Please design the pivot for a bail on a small zinc module; there is one on each side, so 100,000 a year.

Along the pivot axis, measured in mm from the module's middle, the zinc begins at 8.0, with a blind hole Ø1.25 that ends at 5.5. Next comes a sliding cheek from 8.65 to 9.15, with a slot 1.55 high. The bail's leg lies from 9.4 to 9.9, with a Ø1.5 hole, and must be able to spring outward by 0.15. Nothing may stand beyond 11.

The technician pulls the module out by the bail with 30 N, shared by both sides. The pivot must stay put without any later adjustment, and the outer end is within reach of fingers.

A headed pin pressed into the hole needs no thread and no second piece. Stainless 304 wire is cold headed in one blow, and the pressed end gets a fine rolled knurl, which isn't drawn.

The shank is 1.3 mm for the 1.25 hole. With 15 N on the leg, sprung out to a middle of 9.8, the lever from the zinc is 1.8 mm. That gives 27 N·mm and 125 MPa.

The pin is 4.5 mm long under its head and is pressed until the head stands at 10.15. This leaves the leg 0.25 mm, of which its spring travel uses 0.15. The tip then stops 0.15 short of the hole's end, with 2.35 mm of pin in the zinc. A 0.15 chamfer leads it in.

The head is 2.2 across, so it covers the leg's hole, and 0.7 high, ending at 10.85. Its edge is rounded to 0.5 for the fingers.

CAD program (CadQuery, mm):

```python
"""Pivot pin. z = 0 is under the head, 10.15 from the module's middle; z points outward."""

import cadquery as cq

PIN_HEAD_D, PIN_HEAD_H, PIN_HEAD_R = 2.2, 0.7, 0.5
PIN_D = 1.3
PIN_LENGTH = 4.5
PIN_POINT = 0.15

head = (
    cq.Workplane("XY")
    .circle(PIN_HEAD_D / 2)
    .extrude(PIN_HEAD_H)
    .faces(">Z")
    .edges()
    .fillet(PIN_HEAD_R)
)
shank = (
    cq.Workplane("XY")
    .circle(PIN_D / 2)
    .extrude(-PIN_LENGTH)
    .faces("<Z")
    .edges()
    .chamfer(PIN_POINT)
)

result = head.union(shank)
```
